- A one-way valve under a pool robot's floor. It lets the water out when the robot is lifted, and shuts when the pumps draw the hull's pressure down.
- Datum: the middle of the drain slots, on the floor's underside.
- Slots: five in a row across, 27 x 11 mm at 31 mm pitch.
- A plate screwed under the floor leaves a gap of 1.3 mm and ends 12.5 mm ahead of the datum. Its four pegs, 3 mm across, stand 17 mm ahead of it, at 22 and 66 mm to each side.
- Room: a raised frame begins 26 mm ahead; the flat floor ends 12 mm behind.
- It must open under 100 mm of water.
- Chlorinated water, grit.
- 20,000 a year.

The simplest valve here is a strip of rubber that is its own hinge. EPDM lasts in chlorinated water, and a flat shape needs only a steel-rule die.

The strip is 164 x 32 mm. It overlaps the row of slots by 6.5 mm at each end and 4.5 mm behind. Ahead, 9.5 mm of it lies between floor and plate. The gap is 0.2 mm less than its 1.5 mm, but to squeeze so much rubber by that takes hundreds of newtons. The plate, 2.5 mm of ABS with screws only near its ends, 218 mm apart, bows instead. So it traps the strip without a firm grip, and the pegs, 1.2 mm high, must hold it.

Four 3.2 mm holes slip over the pegs, so the strip can't creep out of the clamp.

About 22 mm hangs free. 100 mm of water on the slots' 1,470 mm² pushes with 1.4 N, 12.5 mm behind the clamp. That moment of 18 N mm bends such soft rubber well open. When the pumps run, outside pressure lifts the strip against the floor, where it has to bridge only 11 mm.

The corners are rounded by 4 mm.

CAD program (FreeCAD, mm):

```python
"""Drain flap.

The origin is the middle of its lower face, 6 mm ahead of the brief's datum and 1.5 mm below it; y points to the rear.
DRAIN_FLAP_Y and DRAIN_PEG_Y count from the robot's front axle.
"""

import FreeCAD as App
import Part
from FreeCAD import Vector

SMALL = (2.9, 9.5, 2.3, 3.2, 6.5)
FLAP_SHEET = 1.5
SHEET_R = 4
DRAIN_FLAP = (164, 32)
DRAIN_FLAP_Y = 230
DRAIN_PEGS = (-66, -22, 22, 66)
DRAIN_PEG_Y = 219


def drain_flap_holes():
    return [(x, DRAIN_PEG_Y - DRAIN_FLAP_Y) for x in DRAIN_PEGS]


size = DRAIN_FLAP
thick = FLAP_SHEET
r = SHEET_R
punched = drain_flap_holes()
d = SMALL[3]

flat = Part.makeBox(size[0], size[1], thick, Vector(-size[0] / 2, -size[1] / 2, 0))
corners = [
    e for e in flat.Edges
    if abs(e.Vertexes[0].Z - e.Vertexes[-1].Z) > thick / 2
]
flat = flat.makeFillet(r, corners)
holes = [Part.makeCylinder(d / 2, thick + 2, Vector(x, y, -1)) for x, y in punched]
flat = flat.cut(holes)

result = flat
Part.show(result)
```
